This part carries the fixed magnet rings that centre the top of a pump rotor, in high vacuum, at up to 100 °C.

Depths count down from under the casing's aluminium spider, whose blind hole is 11 mm wide and 9.5 mm deep. Four rings, 16 × 21 × 4 mm, stand from 39.65 up to 23.65 mm. A wave spring from 42.5 mm pushes them up with 150 N against an M14 × 1 nut and lock nut, 22 mm high together. The nut travels ±0.7 mm.

A dry bearing, 5 × 11 × 5 mm, sits from 42.5 to 37.5 mm on a pressed-in ring, 13 × 2 mm; both come out downwards. The bearing catches a 4.6 mm rotor pin that ends at 37 mm. The turning magnets are bored to 22 mm. Magnetic side load is 16 N (80 N/mm × 0.2 mm). 1,500 a year.

Magnets and safety bearing must share one axis, so one turned post carries both. Stainless 303 is practically non-magnetic and leaves the rings' field alone.

The shank is 11.04 mm, a press fit in the spider. Heating by 80 K loosens it by only 0.006 mm (11 × 80 × 6.4e-6). 

The rings slide on 15.97 mm. This seat ends 1.35 mm short of the top of the stack, so the nut can go down 0.7 mm and still press on the magnets. The 21 mm head passes through the turning magnets at assembly with 0.5 mm all round.

The bearing is pressed into 10.988 mm. Above it I leave a room 9.6 mm wide and 3 mm high, where a puller can hook in. A 5 mm bore runs on through the shank and vents the blind hole.

The 12.6 mm neck bends by less than 0.001 mm under 16 N (16 × 32³ / (3 × 193,000 × 1,200)).

The model, in FreeCAD:

```python
"""Magnet post. z = 0 is the underside of its head, 44.5 mm below the underside of the spider, and z points up.

The Z_... values are heights over the underside of the pump's base.
"""

import FreeCAD as App
import Part
from FreeCAD import Vector

EDGE = 0.3  # break on turned edges
Z_TOP = 205
RECESS_H = 4.5
SPIDER_T = 12
FIXED_RING = (16, 21, 4)
SAFETY, Z_POST, POST_HEAD, POST_SHANK, POST_SEAT, POST_BORE = (5, 11, 5), 144, 2, 11, 8, 5
SAFETY_SEAT, SAFETY_KEEPER = SAFETY[1] - 0.012, (9.6, 13, 2)  # bore, seat and height of the ring under the bearing
POST_THREAD = 14
POST_NECK = 12.6
Z_SPIDER = Z_TOP - RECESS_H - SPIDER_T


def eased(section, edge=EDGE):
    """The section, which runs anticlockwise, with its square outer corners broken."""
    out = []
    for a, b, c in zip(section[-1:] + section, section, section[1:] + section[:1]):
        u, v = (Vector((q[0] - b[0]) / 2, q[1] - b[1], 0) for q in (a, c))
        if v.cross(u).z > 0.99 * u.Length * v.Length and min(u.Length, v.Length) > 2.2 * edge:
            out += [(b[0] + 2 * w.x, b[1] + w.y) for w in (u.normalize() * edge, v.normalize() * edge)]
        else:
            out.append(b)
    return out


def half_section(section, edge=EDGE):
    """The face to turn, in the XZ plane, from a section given in diameters and heights."""
    points = [Vector(d / 2, 0, z) for d, z in eased(section, edge)]
    return Part.Face(Part.makePolygon(points + points[:1]))


POST_L = Z_SPIDER - Z_POST
SAFETY_TOP = SAFETY_KEEPER[2] + SAFETY[2]
POST_RELIEF, POST_THREAD_FROM, POST_THREAD_TO = 19.5, 21.5, POST_L - 1
POST = [(SAFETY_KEEPER[1], 0), (FIXED_RING[1], 0), (FIXED_RING[1], POST_HEAD), (FIXED_RING[0] - 0.03, POST_HEAD), (FIXED_RING[0] - 0.03, POST_RELIEF),
        (POST_NECK, POST_RELIEF), (POST_NECK, POST_THREAD_FROM), (POST_THREAD, POST_THREAD_FROM), (POST_THREAD, POST_THREAD_TO),
        (POST_NECK, POST_THREAD_TO + 0.7), (POST_NECK, POST_L), (POST_SHANK + 0.04, POST_L), (POST_SHANK + 0.04, POST_L + POST_SEAT),
        (POST_BORE, POST_L + POST_SEAT), (POST_BORE, SAFETY_TOP + 3), (SAFETY_KEEPER[0], SAFETY_TOP + 3), (SAFETY_KEEPER[0], SAFETY_TOP),
        (SAFETY_SEAT, SAFETY_TOP), (SAFETY_SEAT, SAFETY_KEEPER[2]), SAFETY_KEEPER[1:]]  # a puller hooks in the room over the safety bearing, and draws it with its keeper

result = half_section(POST).revolve(Vector(0, 0, 0), Vector(0, 0, 1), 360)
Part.show(result)
```
